A safety laser scanner at the end of a mobile robot must look slightly downward. This piece seats it on a steel deck.

Datum: the deck's top face, and the inner edge of the scanner's foot; x runs outward.

- Scanner: 0.9 kg, foot 88 x 130 mm. Its M5 threads open downward at x = 36 and 76, y = ±45, measured along the foot.
- The foot slopes down toward the robot's end by 2.5 degrees. An installer must be able to trim that from above.
- The foot's inner edge may be up to 12 mm above the deck: the scanner is 107 mm high, and a sheet steel ceiling lies 120 mm above the deck.
- The deck has M6 threads at x = -31.5 and -8.5, y = ±50, and ends at x = 25.5. Beyond it the underside is open, except that a charging block stands from x = 75.5 to 93.5, its top 11 mm below the deck's top face.
- Stay within y = ±150.
- Jolts come from 5 mm floor steps. 200 a year.

The slope is built into the plate, so that the trim screws only correct small errors. I start from 8 mm 6061 plate, laser-cut to 134 x 124 mm, and face the seat at 2.5 degrees on an angle plate. Behind the scanner the plate stays 8 mm thick and flat for the deck screws.

The slope decides the thickness. At the outer scanner screws it has taken off 3.3 mm, leaving 4.7 mm. The countersunk M5 heads, sunk just below the underside, need 3.4 mm of that. A 6 mm plate would have only 2.7 mm there, and the heads would break through.

All four scanner screws lie beyond the deck's end, so they go in from below before the plate is mounted.

Four 6.6 mm holes take the deck screws. Close to them are four M5 threads for set screws that bear on the deck. Turning these against the deck screws tilts the plate and trims the scan plane.

CAD program (build123d, mm):

```python
"""Scanner plate. Its seat slopes down toward the robot's end.

z = 0 is the plate's flat top, 8 above the deck, and the foot's inner edge lies at x = -46.5.
"""

import math
from build123d import *

BOTH = (-1, 1)
Z = Vector(0, 0, 1)
CLEAR = {3: 3.4, 4: 4.5, 5: 5.5, 6: 6.6, 8: 9}
COUNTERSINK = {5: 11.2}  # ISO 10642
SCANNER_SIZE = (88, 130, 60)
SCANNER_PLATE_T = 8
SCANNER_DIP, SCANNER_HEEL, SCANNER_SCREW_SINK = 2.5, -46.5, 0.3
SCANNER_HOLES = [(x, s * 45) for x in (-8, 32) for s in BOTH]
SCANNER_PLATE_HOLES = [(x, s * 50) for x in (-78, -55) for s in BOTH]
SCANNER_LEVELLERS = [(x, s * 36) for x in (-83, -50) for s in BOTH]


def on(point, up, across=None):
    """A place at point whose z axis is up."""
    return Location(Plane(origin=point, z_dir=up, x_dir=across))


def rods(points, way, d, length, mode=Mode.ADD):
    with Locations(*[on(p, way) for p in points]):
        Cylinder(d / 2, length, align=(Align.CENTER, Align.CENTER, Align.MIN), mode=mode)


def holes(points, way, d, depth):
    rods(points, way, d, depth, Mode.SUBTRACT)


def rounded(xs, ys, r):
    """A rectangle with round corners, between two values on each axis; a single number reaches that far both ways."""
    (x0, x1), (y0, y1) = [v if isinstance(v, tuple) else (-v, v) for v in (xs, ys)]
    with BuildSketch(mode=Mode.PRIVATE) as outline:
        with Locations(((x0 + x1) / 2, (y0 + y1) / 2)):
            RectangleRounded(abs(x1 - x0), abs(y1 - y0), r)
    return outline.sketch


def slab(outline, z0, z1, mode=Mode.ADD):
    """An outline in x and y, from z0 to z1."""
    extrude(Plane.XY.offset(z0) * outline, amount=z1 - z0, dir=Z, mode=mode)


def scanner_seat():
    """The middle of the scanner's foot, on the slope of its plate."""
    return Pos(SCANNER_HEEL, 0, 0) * Rot(Y=SCANNER_DIP) * Pos(SCANNER_SIZE[0] / 2, 0, 0)


def scanner_screws():
    """Their heads, just sunk in the plate's underside, as measured from the seat."""
    dip = math.radians(SCANNER_DIP)
    return [(x, y, SCANNER_SCREW_SINK - SCANNER_PLATE_T + (x + SCANNER_SIZE[0] / 2) * math.sin(dip)) for x, y in SCANNER_HOLES]


def scanner_plate_blank():
    with BuildPart() as plate:
        slab(rounded((-90, 44), 62, 6), -SCANNER_PLATE_T, 0)
        holes([(x, y, 0) for x, y in SCANNER_PLATE_HOLES], -Z, CLEAR[6], SCANNER_PLATE_T)
        holes([(x, y, 0) for x, y in SCANNER_LEVELLERS], -Z, 5, SCANNER_PLATE_T)
    return plate.part


blank, head = scanner_plate_blank(), COUNTERSINK[5] / 2
with BuildPart() as plate:
    add(blank)
    split(bisect_by=Plane(scanner_seat()), keep=Keep.BOTTOM)
    with Locations(*[scanner_seat() * Pos(p) for p in scanner_screws()]):
        Cylinder(CLEAR[5] / 2, 2 * SCANNER_PLATE_T, mode=Mode.SUBTRACT)
        Cone(2 * head, 0, 2 * head, mode=Mode.SUBTRACT)

result = plate.part
```
